Inside a robot's wrist, one piece must tie the tilting housing to its bearing and drive gear, and also carry a cross shaft through its middle.

Distances run along the tilt axis (J5) from where the tool axis (J6) crosses it.

- Wrist housing: 102 mm bore, floor at 49, open end at 57. Threads can be cut in that floor on an 89 mm circle, but not within 50° of the direction toward the tool, where there is no metal.
- Main bearing's inner ring: bore 50, from 57 to 72.
- Ring gear: bore 50, from 72 to 75. Ten M5 screws on a 62 mm circle come through gear and ring toward the housing.
- Cross shaft: 20 mm, in two 20 × 37 × 12 tapered roller bearings mounted back to back between 49 and 75.

Peak torque 160 N m, ±140° at 420°/s, in grease. 4,000 a year.

Everything here is concentric, so the hub is turned: a disc 102 mm across and 8 thick with a 50 mm neck, 18 long. The neck centres the main bearing's ring over 15 mm and the ring gear over the last 3.

With 37 mm bearings inside, the neck's wall is 6.5 mm. C45 steel keeps that wall stiff under the bearings and holds M5 threads in only 8 mm of disc. A 2 mm shoulder between the bearing seats takes the thrust of both. The seats are 0.03 mm tight, because the fit alone holds the cups.

Ten threads on the 62 mm circle take the ring gear's screws: 160 / 0.031 m is 5.2 kN, or about 520 N each, carried by friction. Nine M5 screws on the 89 mm circle hold the disc to the housing. Twelve would fit evenly, but three would fall where the housing has no metal. Their heads are sunk 5.5 mm, just below the disc's face, to clear the bearing.

The model, in CadQuery:

```python
"""J5 hub."""

import cadquery as cq

LEAD_IN = 0.5
FIT, WIDE_FIT = 0.03, 0.08  # comes off each pilot, and off each wide one
CUP_GRIP = 0.03

J5_BEARING_BORE = 50
CROSS_BEARING = (20, 37, 12)  # 32904, a pair back to back
J6_RING_Z = (75, 85.5)  # hub of the cross shaft's own gear, which begins where this part ends
HUB_D, HUB_Z = 102, (49, 57)

cup_d, cup_depth = CROSS_BEARING[1] - CUP_GRIP, CROSS_BEARING[2]

flange = (
    cq.Workplane("XY", origin=(0, 0, HUB_Z[0]))
    .circle((HUB_D - WIDE_FIT) / 2)
    .extrude(HUB_Z[1] - HUB_Z[0])
    .edges("%CIRCLE")
    .chamfer(LEAD_IN)
)
journal = (
    cq.Workplane("XY", origin=(0, 0, HUB_Z[1]))
    .circle((J5_BEARING_BORE - FIT) / 2)
    .extrude(J6_RING_Z[0] - HUB_Z[1])
    .faces(">Z")
    .edges()
    .chamfer(LEAD_IN)
)

# Bearing seats from both ends, with a shoulder between them
hub = (
    flange.union(journal)
    .faces(">Z")
    .workplane()
    .cboreHole(33, cup_d, cup_depth)
    .faces("<Z")
    .workplane()
    .hole(cup_d, cup_depth)
)
hub = hub.faces("<Z or >Z").edges(cq.selectors.RadiusNthSelector(0)).chamfer(LEAD_IN)
hub = hub.edges("%CIRCLE").edges(cq.selectors.RadiusNthSelector(0)).chamfer(LEAD_IN)

# J5 hub screws, none within 50 degrees of +x, then the J5 ring gear's M5 threads
result = (
    hub.copyWorkplane(cq.Workplane("XY", origin=(0, 0, HUB_Z[1])))
    .polarArray(89 / 2, 60, 240, 9)
    .cboreHole(5.5, 10, 5.5)
    .polarArray(62 / 2, 0, 360, 10)
    .hole(5)
)
```
